Inside a welding robot's seam sensor, a small camera hangs 22 mm away from the housing's inner side wall, and must be held firmly against that wall so that its aim doesn't shift. The camera's flank is 24 mm high and 29 mm long, with two M3 threads 16 mm apart on its centre line, the first 6 mm from its rear end; two screws reach them from outside through the wall. The camera weighs 60 g and gives off 3 W, and 60 systems are built a year.

The gap needs a solid piece that the two screws clamp between camera and wall. Two loose tubes would bridge it as well, but give the camera only two narrow rings to lie on, and they are awkward to hold during assembly. One block gives a face of 24 x 16 mm.

I saw it from 6061 flat bar. 22 mm is no common stock size, so I first mill a length of 25 x 20 mm bar to 22 x 16 mm, and then saw off pieces 24 mm long. The 22 mm length lies between two milled faces, which are flat and parallel enough to aim the camera. Aluminium also leads the camera's 3 W into the housing.

Two 3.4 mm holes, 16 mm apart, go through in a drill jig, each 4 mm from an end. At 16 mm high the block stays within the camera's 24 mm flank.

The model, in FreeCAD:

```python
"""Camera block. The origin is the middle of the lens's front end, 50 mm ahead of the camera's rear end; X points to the housing's wall, Y the way the camera looks."""

import FreeCAD as App
import Part
from FreeCAD import Vector


def both(size):
    return -size, size


def block(x0, x1, y0, y1, z0, z1):
    return Part.makeBox(x1 - x0, y1 - y0, z1 - z0, Vector(x0, y0, z0))


CAMERA = 24
SENSOR_ROOM = 34
CAMERA_BLOCK = (CAMERA / 2, SENSOR_ROOM, -48, -24, *both(8))  # stands between the camera and the housing's side
CAMERA_BLOCK_HOLES = [(-44, 0), (-28, 0)]  # y, z
CLEARANCE = 3.4  # diameter, for M3 screws

spacer = block(*CAMERA_BLOCK)
for y, z in CAMERA_BLOCK_HOLES:
    hole = Part.makeCylinder(CLEARANCE / 2, SENSOR_ROOM - CAMERA / 2, Vector(CAMERA / 2, y, z), Vector(1, 0, 0))
    spacer = spacer.cut(hole)

result = spacer
Part.show(result)
```
